The plate of an indexing table turns on a flat cage of needles above a cast iron housing. Cast iron is too soft for needles, so this part lies between them. Heights are above the machine bed.
- Housing seat: 282 mm bore with its floor at 148.5 and a 1.2 mm radius in the corner. Inside it stands a lip, 254 mm across, with a 0.5 mm radius at its foot.
- Needles: 3.5 mm thick and 9.8 mm long, on a 269 mm circle. Their underside is at 152.
- The plate loads the needles with 15 kN downward and 2,250 N m of tilt, besides the bearing's preload of about 6 kN.
- The plate's axial run-out may be 0.02 mm in all.
- It lies in an oil bath, and has to be laid in by hand from above.
- Yearly need: 400.

Needles touch their track along narrow lines, so the track must be hard and flat. The part is a plain ring of 100Cr6, through hardened and ground on both faces, as any difference in its thickness would go straight into the plate's run-out. It is turned from a rolled ring, which wastes little steel at this diameter.

Seat floor and needles fix the thickness at 3.5 mm. The outside is 281.9 mm, so the ring drops into its seat with 0.1 mm of play. That play does no harm, since the ring only carries upright load. The bore of 255 mm stands 0.5 mm off the lip and clears the radius at its foot.

The needles sweep from 259.2 to 278.8 mm, well inside the flat face. The lower outer edge has a 1.2 mm chamfer, without which the ring would ride up on the seat's corner radius.

The model, in OpenSCAD:

```openscad
// Thrust race.

$fn = 360;

BREAK = 0.3;
INSIDE_R = 0.5;
MAIN_CAGE = [254, 284, 3.5, 9.8, 269];
RACE_SEAT_D = 282;
RACE_PLAY = 0.1;
RACE_Z = [148.5, 152];
RACE_BORE = MAIN_CAGE[0] + 2 * INSIDE_R;
RACE_ROOT_R = 1.2;

module thrust_race_outline() {
    low = RACE_Z[0];
    high = RACE_Z[1];
    bore = RACE_BORE / 2;
    rim = (RACE_SEAT_D - RACE_PLAY) / 2;

    polygon([
        [bore, low + BREAK],
        [bore + BREAK, low],
        [rim - RACE_ROOT_R, low],
        [rim, low + RACE_ROOT_R],
        [rim, high - BREAK],
        [rim - BREAK, high],
        [bore + BREAK, high],
        [bore, high - BREAK]
    ]);
}

module race() {
    rotate_extrude() thrust_race_outline();
}

race();
```
